Behind the crusher's toggle, two opposed wedges slide sideways to set the gap. Between them and the toggle's seat plate goes the piece I want from you. Later, a thicker one will make up for worn dies.

Count y from the machine's middle and depth from the face on which the near wedge slides. Guides above and below stand 120 mm apart, and the side plates' inner faces lie at y = ±665, with a window opposite each end of your piece. The force is 5.1 MN, and may double before the toggle gives way. At the ends of travel it comes through only 620 mm of wedge. At the widest gap the far wedge's thick end stands up to 26 mm proud, from y = 468 to 640, at a slope of 144 : 950.

The seat plate is held by four M16 screws at y = ±495, 30 mm above and below the middle. At y = -665 a screw bearer is fixed by two M20, at depth 25, 35 mm above and below the middle. We build 24 a year.

Over 620 x 119.6 mm, 5.1 MN presses with 69 MPa, and with 138 when the toggle gives way. The wedge also slides on this face, so I use heat-treated 42CrMo4, phosphated to hold grease.

The bar is 119.6 mm high, which leaves 0.4 mm between the guides, and 1330 mm long, so that its near end lies where the bearer seats. It is 50 mm thick. That gives the M16 threads 32 mm of depth with metal left behind them.

The far wedge's proud end needs room. From y = 450 the back slopes away at the wedge's own 144 : 950 and is 33 mm deep at the end. At y = 640 that gives 29 mm for an end that stands 26 proud. The M20 threads in the near end are 40 mm deep, twice their diameter.

All faces, the ramp and the threads are cut on the portal mill from bar; 24 a year would not repay a forging.

The part in CadQuery (millimetres):

```python
"""Seat spacer. Slides on the near wedge; a thicker one makes up for worn dies."""

import cadquery as cq

INSIDE = 665
WEDGE_LONG = 950
WEDGE_THIN = 24
WEDGE_THICK = 168
WEDGE_HIGH = 119.6
WEDGE_SLOPE = (WEDGE_THICK - WEDGE_THIN) / WEDGE_LONG
SPACER_T = 50
SCREW_OFF = 50
SPACER_RAMP_Y = 450
BEARER_SCREWS = [(75, -35), (75, 35)]
PITMAN_HALF = 455
SEAT_KEEPER = (80, 110, 110)
SEAT_KEEPER_PITCH = 60
SEAT_KEEPER_Y = PITMAN_HALF + SEAT_KEEPER[0] / 2
SIDES = (-1, 1)
METRIC = {4: (0.7, 7, 2.8, 3.2), 6: (1, 10, 4, 5.2), 8: (1.25, 13, 5.3, 6.8), 10: (1.5, 16, 6.4, 8.4), 12: (1.75, 18, 7.5, 10.8), 16: (2, 24, 10, 14.8),
          20: (2.5, 30, 12.5, 18), 24: (3, 36, 15, 21.5), 30: (3.5, 46, 18.7, 25.6), 36: (4, 55, 22.5, 31), 42: (4.5, 65, 26, 34),
          48: (5, 75, 30, 38), 56: (5.5, 85, 35, 45), 64: (6, 95, 40, 51), 80: (6, 115, 50, 64)}


def tap(body, face, points, d, depth):
    """A blind thread, with its core drilled three pitches deeper."""
    pitch = METRIC[d][0]
    body = body.copyWorkplane(face).pushPoints(points).hole(d, depth)
    return body.copyWorkplane(face).pushPoints(points).hole(d - pitch, depth + 3 * pitch)


def grid(wide, high, middle=(0, 0)):
    return [(middle[0] + i * wide / 2, middle[1] + k * high / 2) for i in SIDES for k in SIDES]


def seat_spacer_threads():
    """Face, places, size and depth: for the near screw bearer, and for keepers and seat plate."""
    near = cq.Workplane("XZ", origin=(0, -INSIDE, 0))
    back = cq.Workplane("YZ", origin=(SPACER_T, 0, 0))
    return [(near, [(x - SCREW_OFF, z) for x, z in BEARER_SCREWS], 20, 40),
            (back, grid(2 * SEAT_KEEPER_Y, SEAT_KEEPER_PITCH), 16, 32)]


ramp = [((INSIDE - SPACER_RAMP_Y) * WEDGE_SLOPE, INSIDE), (0, SPACER_RAMP_Y)]
plate = (
    cq.Workplane("XY")
    .polyline([(0, -INSIDE), (SPACER_T, -INSIDE), (SPACER_T, INSIDE), *ramp])
    .close()
    .extrude(WEDGE_HIGH / 2, both=True)
)
for threads in seat_spacer_threads():
    plate = tap(plate, *threads)

result = plate
```
